- The fixed half of a clamp that anchors a robot's cable bundle to a cast cover. One at each end of the harness; 2,000 a year.
- Datum: the bundle's axis, with the split between the halves running through it.
- Holds a soft plug, 37.5 mm across with a body 7.94 mm long, and must close it to exactly 36 mm.
- The loose half is 12 mm deep at its two M3 screws, which lie 22 mm to either side of the axis and reach 8 mm past the split.
- The cover has two M4 threads, 33 mm from the axis and 9 mm to either side.
- Load: tugs from the moving conduit.

All its features lie in one plane, so it is laser-cut from 7.94 mm 6061 plate, as thick as the plug's body is long. A jig then guides the drilling and tapping; nothing is bent.

The half bore has an 18 mm radius and ends on the split. The halves meet metal to metal, so the squeeze is always from 37.5 to 36 mm, however hard the screws are turned.

Round the plug the wall is 4.5 mm. Beside it, ears 12 mm deep and reaching 26 mm from the axis take the M3 threads, tapped right through; 8 mm of screw gives ample hold.

A tail 30 mm wide reaches 39 mm out, over the cover's threads, with two 4.5 mm holes. Two screws 18 mm apart stop it turning when the bundle is pulled sideways.

The model, in OpenSCAD:

```openscad
// Clamp bracket.

$fn = 96;

eps = 0.01;

clear_m4 = 4.5;

jaw_bore = 36;
jaw_outside = 45;
jaw_thick = 7.94;
jaw_ears = [24, 52, 2];  // length, width, corner radius
jaw_screws = 22;
jaw_tail = [78, 30, 4];
jaw_feet = [33, 9];
jaw_thread = 3;

jaw_ear = jaw_ears[0] / 2;

module rounded(size) {
    r = size[2];
    offset(r = r)
        square([size[0] - 2 * r, size[1] - 2 * r], center = true);
}

// Half of a harness clamp: the fixed jaw lies toward +x and has the tail.
module jaw_plan() {
    intersection() {
        difference() {
            union() {
                circle(d = jaw_outside, $fn = 192);
                rounded(jaw_ears);
                rounded(jaw_tail);
            }
            circle(d = jaw_bore, $fn = 192);
        }
        translate([0, -jaw_ears[1]])
            square([jaw_tail[0], 2 * jaw_ears[1]]);
    }
}

module threads() {
    for (side = [1, -1])
        translate([-eps, side * jaw_screws, jaw_thick / 2])
            rotate([0, 90, 0])
                cylinder(d = jaw_thread, h = jaw_ear + 2 * eps);
}

module tail_holes() {
    for (side = [1, -1])
        translate([jaw_feet[0], side * jaw_feet[1], -eps])
            cylinder(d = clear_m4, h = jaw_thick + 2 * eps);
}

difference() {
    linear_extrude(height = jaw_thick)
        jaw_plan();
    threads();
    tail_holes();
}
```
